We need the floor of a small Stirling engine that stands on a mug of just-boiled water. It passes the steam's heat to the air above it.

Datum: centre of the underside.

- Below: mug rims of 75 to 90 mm outside diameter, not always centred.
- Above: a clear adhesive ring, 92.4 mm inside and 100 mm outside, bonds the engine's cover to the upper face and must stay airtight.
- Inside that ring, a 1.3 g floating disc lands on the upper face up to seven times a second. It carries a magnet that comes within 2.3 mm of the face, and nothing may attract it.

The part reaches 90 °C and is wet underneath. It may weigh 65 g at most. The carton leaves 110 mm across. We make 20,000 a year.

The plate must conduct well, ignore a magnet, stand steam and stay under 65 g. Aluminium 5052-H32 does all four. At 100 mm across and 2.5 mm thick it weighs 19.6 cm³ x 2.68 = 53 g; copper of that size would weigh about 175 g.

The 100 mm diameter gives the adhesive ring its full width. It also leaves 5 mm outside a centred 90 mm rim, so a mug set a little off centre is still covered.

A plain disc in a stock thickness can be blanked from strip in one stroke. The die rolls the lower edge, drawn as a 0.4 mm radius, so the underside stays flat over 99.2 mm. The roll goes downward to leave the bonding face flat right to its edge. Tumbling takes off the burr, and black anodising protects the wet face and helps the upper one to radiate heat.

CAD program (FreeCAD, mm):

```python
"""Hot plate."""

import FreeCAD as App
import Part
from FreeCAD import Vector

EDGE_R = 0.4
BASE_D = 100
PLATE_T = 2.5  # its flat underside covers mug rims of 75 to 90

plate = Part.makeCylinder(BASE_D / 2, PLATE_T)
bottom_edges = [
    e
    for e in plate.Edges
    if isinstance(e.Curve, Part.Circle) and abs(e.Curve.Center.z) < 1e-6
]
plate = plate.makeFillet(EDGE_R, bottom_edges)  # the blanking die's roll

result = plate
Part.show(result)
```
